The cover closes the gear room of a micro drive and fixes the drive to a panel. Datum: middle of its rim, z up.

- Case below: 22.9 x 12 mm, with 1.2 mm high lugs round four 1 mm screws at x ±10, y ±4.6. The lugs fill 20.74 x 9.84; screw tips reach z 4.7.
- Gears at x -0.6: 9.44 across to z 1.2; 9.90 from z 3.2 to 5.2; 3.72 to z 9.3.
- Gears at x 5.4: 9.80 (nylon, swells 2 %) from z 1.5 to 2.8; 9.68 from z 5.5 to 9.2, with a 6 mm shoulder to z 9.3.
- Motor's pinion at x -6.2: 2.52 across to z 2.5.
- It guides a 4.8 mm turning neck at x 5.4, below z 10.9, and a fixed 1.2 mm pin at x -0.6 that ends at z 10.4. Side loads: 38 and 28 N.
- Panel: cut-out 23.3 x 12.4, 2 mm screws at x ±13.9.
- Away from the motor's heat; see-through blue; 500,000 a year.

Wheels of 9.9 mm in a body 12 mm wide leave walls of 0.87 to 0.9 mm. Clear ABS fills them, and no motor heat asks for more, so the cover is injection moulded in ABS.

Hollows follow the wheels, with at least 0.1 mm of clearance beside them and room for the nylon one to swell. The roof at z 9.35 leaves 0.05 mm of end play over the gear ends at z 9.3. A tower of 11.8 mm rises over the last wheel and guides the neck in a 4.88 mm bore. A 5.8 mm boss beside it holds the pin's end, and a lip with a 0.9 mm window keeps the pin in.

The inside is a push fit of 0.04 mm on the lugs, so the cover stays on before it is screwed. The screws form their own threads in 0.8 mm holes.

The ears are 2.4 mm thick and flat on top, where the panel bears. They are hollowed from below to a 1.2 mm skin, so that they cool evenly, with a 4 mm boss round each 2.1 mm hole.

CAD program (build123d, mm):

```python
"""Top cover."""

import math
from collections import namedtuple
from build123d import *

LENGTH, WIDTH = 22.9, 12.0
UPPER_SEAM = 16.0
SHOULDER = 22.5
TOWER_TOP = 26.7
WALL, CORNER_R, EDGE_R, DRAFT = 1.1, 0.7, 0.2, 0.6
INSIDE_R, FLOOR_R = 0.4, 0.25  # inside corners
LEAD_IN = 0.15  # chamfer at the mouths of the bores
EAR_SPAN, EAR_T, EAR_R, EAR_RIM = 32.4, 2.4, 0.7, 1.2
EAR_PITCH, EAR_HOLE, EAR_SLOT, EAR_BOSS = 27.8, 2.1, 1.1, 4.0  # 9 g servo mounting pattern, for 2 mm screws
TOWER_D = 11.8
BOSS_D = 5.8
SCREW_X, SCREW_Y, POST_D = 10.0, 4.6, 2.8
SCREW_HOLE = 1.1
PILOT_D = 0.8
LUG_H = 1.2
LUG_ROOM_D = 3.8  # the cover's posts are cut back for the case's lugs
Mesh = namedtuple("Mesh", "module pinion wheel pressure_angle pinion_tip wheel_tip thickness backlash root_gap")
MESH_2 = Mesh(0.25, 10, 38, 20, 1.3, 0.6, 1.7, 0.08, 0.1)
MESH_3 = Mesh(0.3, 8, 32, 20, 1.25, 0.5, 1.75, 0.04, 0.06)
MESH_4 = Mesh(0.4, 7, 23, 25, 1.15, 0.6, 1.73, 0.04, 0.06)
OUTPUT_X = 5.4
PIN_X = OUTPUT_X - MESH_4.module * (MESH_4.pinion + MESH_4.wheel) / 2
GEAR_3_Z = 19.2
OUTPUT_Z = 21.5
FACE_4 = 3.7
END_PLAY = 0.05
GAP = 0.1
SWELL = 0.02  # share of their radius that the case leaves the nylon wheels to swell
GEAR_CEILING = OUTPUT_Z + FACE_4 + GAP + END_PLAY
PIN_L = 14.0
PIN_Z = 12.4
PIN_SEAT = 1.21
PIN_WINDOW = 0.9  # the centre pin's end shows in the cover, behind a lip that keeps it in
TOWER_BORE = 4.88
UP = (Align.CENTER, Align.CENTER, Align.MIN)
SLOPE = math.tan(math.radians(DRAFT))
CORNERS = [(sx * SCREW_X, sy * SCREW_Y) for sx in (1, -1) for sy in (1, -1)]


def lead_in(d, down=False):
    """Chamfers the mouth of a bore that runs up (or down) from the present locations."""
    Cone(d / 2 + LEAD_IN, d / 2, LEAD_IN, rotation=(180 * down, 0, 0), align=UP, mode=Mode.SUBTRACT)


def room(seam, depth):
    """The inside of a case piece from its seam, between the four corner posts."""
    with BuildPart() as hollow:
        with BuildSketch(seam) as outline:
            Rectangle(LENGTH - 2 * WALL, WIDTH - 2 * WALL)
            with Locations(*CORNERS):
                Circle(POST_D / 2, mode=Mode.SUBTRACT)
            fillet(outline.vertices(), INSIDE_R)
        extrude(amount=depth, taper=DRAFT)
        fillet(hollow.faces().sort_by(Axis(seam.origin, seam.z_dir))[-1].edges(), FLOOR_R)
    return hollow.part


def inside_corners(seam, d, height, oversize=0.0, lead=0.0):
    """What lies inside the walls round the screws, past a seam: the middle case's lugs, or the room for them in the top cover."""
    with BuildPart() as block:
        with BuildSketch(seam):
            Rectangle(LENGTH - 2 * WALL + oversize, WIDTH - 2 * WALL + oversize)
        extrude(amount=height, taper=DRAFT)
        if lead:
            chamfer(block.faces().sort_by(Axis(seam.origin, seam.z_dir))[-1].edges(), lead)
        with BuildSketch(seam):
            with Locations(*CORNERS):
                Circle(d / 2)
        extrude(amount=height, taper=DRAFT, mode=Mode.INTERSECT)
    return block.part


def wheel_radius(mesh):
    return mesh.module * (mesh.wheel / 2 + mesh.wheel_tip)


def pinion_radius(mesh):
    return mesh.module * (mesh.pinion / 2 + mesh.pinion_tip)


height, tower, ceiling = SHOULDER - UPPER_SEAM, TOWER_TOP - UPPER_SEAM, GEAR_CEILING - UPPER_SEAM
ears = [(side * EAR_PITCH / 2, 0) for side in (1, -1)]
with BuildPart() as cover:
    with BuildSketch():
        RectangleRounded(LENGTH, WIDTH, CORNER_R)
    extrude(amount=height, taper=DRAFT)
    fillet(cover.edges().group_by(Axis.Z)[-1], EDGE_R)
    with BuildSketch():
        RectangleRounded(EAR_SPAN, WIDTH, EAR_R)
    extrude(amount=EAR_T, taper=DRAFT)
    # Tower over the output gear, and the boss over the last pinion
    for x, d in ((OUTPUT_X, TOWER_D), (PIN_X, BOSS_D)):
        with Locations((x, 0, height - WALL / 2)):
            Cone(d / 2, d / 2 - (tower - height + WALL / 2) * SLOPE, tower - height + WALL / 2, align=UP)
    fillet(cover.edges().group_by(Axis.Z)[-1], EDGE_R)
    # Gear room, with hollows in its walls round the wheels
    add(room(Plane.XY, height - WALL), mode=Mode.SUBTRACT)
    add(inside_corners(Plane.XY, LUG_ROOM_D, LUG_H + GAP), mode=Mode.SUBTRACT)
    for x, r, top in ((PIN_X, wheel_radius(MESH_3) + GAP, height - WALL),
                      (OUTPUT_X, wheel_radius(MESH_2) * (1 + SWELL) + GAP, GEAR_3_Z - UPPER_SEAM),
                      (PIN_X, pinion_radius(MESH_4) + GAP, ceiling),
                      (OUTPUT_X, wheel_radius(MESH_4) + GAP, ceiling)):
        with Locations((x, 0)):
            Cone(r + top * SLOPE, r, top, align=UP, mode=Mode.SUBTRACT)
    with Locations(*CORNERS):
        Cylinder(SCREW_HOLE / 2, LUG_H + 2 * GAP, align=UP, mode=Mode.SUBTRACT)
        Cylinder(PILOT_D / 2, height - WALL, align=UP, mode=Mode.SUBTRACT)
    # Bearing of the output gear, and the centre pin's seat with its window
    for x, d, top in ((OUTPUT_X, TOWER_BORE, TOWER_TOP), (PIN_X, PIN_SEAT, PIN_Z + PIN_L + GAP), (PIN_X, PIN_WINDOW, TOWER_TOP)):
        with Locations((x, 0, ceiling)):
            Cylinder(d / 2, top - GEAR_CEILING, align=UP, mode=Mode.SUBTRACT)
            lead_in(d)
    # The ears are hollow underneath, round a boss at the slotted hole
    with BuildSketch():
        RectangleRounded(EAR_SPAN - 2 * EAR_RIM, WIDTH - 2 * EAR_RIM, EAR_R / 2)
        Rectangle(LENGTH, WIDTH, mode=Mode.SUBTRACT)
        Rectangle(EAR_SPAN, EAR_HOLE, mode=Mode.SUBTRACT)
        with Locations(*ears):
            Circle(EAR_BOSS / 2, mode=Mode.SUBTRACT)
    extrude(amount=EAR_T - EAR_RIM, mode=Mode.SUBTRACT)
    with BuildSketch():
        with Locations(*ears):
            Circle(EAR_HOLE / 2)
        with Locations((EAR_SPAN / 2, 0), (-EAR_SPAN / 2, 0)):
            Rectangle(EAR_SPAN - EAR_PITCH, EAR_SLOT)
    extrude(amount=EAR_T, mode=Mode.SUBTRACT)

result = cover.part
```
